- Closes the gearbox that swings a toy robot's arms, and holds the upper ends of its pins.
- Datum: arm shaft centre (x, y) and the case's inside floor (z). The case's rim is at z = 22.
- Inside outline of the case, corner (radius): 13.4, 12.4 (12.6); -17.5, 16.6 (5.6); -22.4, 2.5 (6); -19.7, -16 (30); -20.8, -48.8 (8.3); 4, -48.8 (12); 15.2, -30 (11). Its wall is 1.4 mm.
- Case bosses with 2.1 mm pilots: -23.8, -7; 10.8, 13.2; -4, -51.6.
- Pins, 2 mm, reaching z = 22.4 to 23.4, with the top of the gear on each: -6.27, -14.77 (21.5); 3.47, -25.59 (14.5); -2.23, -36.77 (10.5); -11.74, -40.04 (7.5); -12.57, 9.98 (21.5); -15.90, 2.20 (13.5).
- A 6.6 mm acetal hub turns through the lid at the datum. A 17 mm cup turns beyond z = 24.5.
- Peak shaft torque 0.52 N m; 100,000 a year.

Six gears must not climb their pins, and the pins must stay upright. One flat ABS moulding does both. It is 2 mm thick, which leaves 0.5 mm to the turning cup.

Under each pin's place a 4.4 mm post reaches down to 0.15 mm above its gear. The longest is about 14 mm, the shortest barely a pad. Each post is bored for its pin, 2.14 mm at the seat, so that six pins find their holes together as the lid goes on. The seats end at z = 23.45, blind, so no pin can work its way out.

The shaft's hub runs in a plain 6.8 mm hole; acetal on ABS is good enough at a fraction of a turn. Three 2.8 mm holes take self-tapping screws into the case. The outline follows the outside of the case's wall.

The model, in CadQuery:

```python
"""Arm gear lid."""

import math
import cadquery as cq

PLAY = 0.2
CORE_DRAFT = 0.55
SCREW_HOLE = 2.8
BOSS_D = 5.2
SHOULDER_Z = 278
BALL_X = 82
ELBOW = (110, 11, 248)
PITCH = 19.5
SPLAY = 8
MODULE = 0.5
ARM_MODULE = 0.8
PINION_TEETH = 10
MESH_PLAY = 0.05
GEAR_WIDE = 2.5
GEAR_GAP = 0.5
GEAR_START = 1.5
GEAR_PIN_D = 2
CASE_WALL = 1.4
LID_THICK = 2
LID_PIN_PLAY = 0.14
ARM_TRAIN = [(30, ARM_MODULE, -113), (48, MODULE, -48), (40, MODULE, -117), (30, MODULE, -161), (30, MODULE, 106)]  # 518:1
LID_SEAT = 1.45
GEAR_POST_D = 4.4
ARM_CASE_HIGH, SHAFT_GEAR_WIDE, GEAR_48_WIDE, SHAFT_HUB_D = 22, 7, 3.5, 6.6
IDLER_LONG = 13
IDLERS_APART = 8.46
IDLERS_FROM_LUG = 93


def slope(degrees):
    return math.tan(math.radians(degrees))


def polar(r, degrees, u=0.0, v=0.0):
    return u + r * math.cos(math.radians(degrees)), v + r * math.sin(math.radians(degrees))


def turned(profile, at):
    """A profile (radius, height) revolved about the vertical through at."""
    return cq.Workplane("XZ", origin=(*at, 0)).polyline(profile).close().revolve(360, (0, 0, 0), (0, 1, 0))


def post(at, d, tip, root, draft=0.6):
    """A boss, peg or hole of diameter d at its tip, which widens toward its root."""
    return turned([(0, tip), (d / 2, tip), (d / 2 + abs(root - tip) * slope(draft), root), (0, root)], at)


def pin_seat(at, d, floor, mouth, grip=3):
    """A blind hole for a pin: straight over the length grip at its floor, and opening from there. The lid's are loose on their pins."""
    seat = floor + math.copysign(grip, mouth - floor)
    return turned([(0, floor), (d / 2, floor), (d / 2, seat), (d / 2 + abs(mouth - seat) * slope(CORE_DRAFT), mouth), (0, mouth)], at)


BALL_AT = (BALL_X, 0, SHOULDER_Z)
FOREARM_PLACE = (
    cq.Location(cq.Vector(*ELBOW))
    * cq.Location(cq.Vector(0, 0, 0), cq.Vector(1, 0, 0), -PITCH)
    * cq.Location(cq.Vector(0, 0, 0), cq.Vector(0, 1, 0), -SPLAY)
)
ROOT = (FOREARM_PLACE.inverse * cq.Location(cq.Vector(*BALL_AT))).toTuple()[0]
ARM_SEAM = math.degrees(math.atan2(-ROOT[1], -ROOT[0]))  # the upper arm's seam holds the elbow's axis and the middle of the drum
UPPER_ARM_PLACE = FOREARM_PLACE * cq.Location(cq.Vector(0, 0, 0), cq.Vector(0, 0, 1), ARM_SEAM)
LUG_UP = cq.Vector(1, 0, 0).cross(cq.Plane(UPPER_ARM_PLACE).yDir).normalized()  # the lug stands on that seam, square to the shoulders' axis
LUG_WAY = math.degrees(math.atan2(LUG_UP.z, LUG_UP.y))


def train_shafts(train):
    """Where a train's shafts stand, from its output at the origin back to the motor."""
    shafts = [(0, 0)]
    for teeth, module, way in train:
        shafts.append(polar(module * (teeth + PINION_TEETH) / 2 + MESH_PLAY, way, *shafts[-1]))
    return shafts


def wheel_wide(k):
    return (SHAFT_GEAR_WIDE, GEAR_48_WIDE)[k] if k < 2 else GEAR_WIDE


def train_level(train, k):
    """Height of the wheel on shaft k over the case's floor."""
    return GEAR_START + sum(wheel_wide(below) + GEAR_GAP for below in range(k + 1, len(train)))


def gear_top(train, k):
    """Height at which the pinion on shaft k ends."""
    return train_level(train, k - 1) + wheel_wide(k - 1) + GEAR_GAP * (train[k - 1][1] == MODULE)


IDLER_REACH = ARM_MODULE * (ARM_TRAIN[0][0] + PINION_TEETH) / 2 + MESH_PLAY
IDLER_WAYS = [LUG_WAY + IDLERS_FROM_LUG + s * math.degrees(math.asin(IDLERS_APART / 2 / IDLER_REACH)) for s in (-1, 1)]
IDLERS = [(polar(IDLER_REACH, way), level) for way, level in zip(IDLER_WAYS, (ARM_CASE_HIGH - GEAR_GAP - IDLER_LONG, GEAR_GAP))]

# inside outline (u, v, corner radius), height, screws, output bore
inside = [(13.4, 12.4, 12.6), (-17.5, 16.6, 5.6), (-22.4, 2.5, 6), (-19.7, -16, 30), (-20.8, -48.8, 8.3), (4, -48.8, 12), (15.2, -30, 11)]
high = ARM_CASE_HIGH
screws = [(-23.8, -7), (10.8, 13.2), (-4, -51.6)]
output = SHAFT_HUB_D + PLAY

# For each gear that runs on a pin: where it stands, and the height at which it ends
gear_posts = [(at, gear_top(ARM_TRAIN, k)) for k, at in enumerate(train_shafts(ARM_TRAIN)[1:-1], 1)]
gear_posts += [(at, level + IDLER_LONG) for at, level in IDLERS]

outline = cq.Wire.makePolygon([cq.Vector(u, v, high) for u, v, _ in inside], close=True)
for u, v, r in inside:
    corner = cq.Workplane(obj=outline).vertices(cq.selectors.NearestToPointSelector((u, v, high))).vals()
    outline = outline.fillet2D(r, corner)

# Plate with a round ear at each screw
lid = (
    cq.Workplane("XY", origin=(0, 0, high))
    .add(outline)
    .toPending()
    .offset2D(CASE_WALL)
    .extrude(LID_THICK)
    .pushPoints(screws)
    .circle((BOSS_D + 0.2) / 2)
    .extrude(LID_THICK)
)

# Posts over the gears, and the seats of their pins
for at, top in gear_posts:
    lid = lid.union(post(at, GEAR_POST_D, top + 0.15, high + 1, CORE_DRAFT))
for at, _ in gear_posts:
    lid = lid.cut(pin_seat(at, GEAR_PIN_D + LID_PIN_PLAY, high + LID_SEAT, 0))

# Screw holes and output bore
lid = (
    lid.copyWorkplane(cq.Workplane("XY", origin=(0, 0, high + LID_THICK)))
    .pushPoints(screws)
    .hole(SCREW_HOLE)
    .pushPoints([(0, 0)])
    .hole(output)
)

result = lid
```
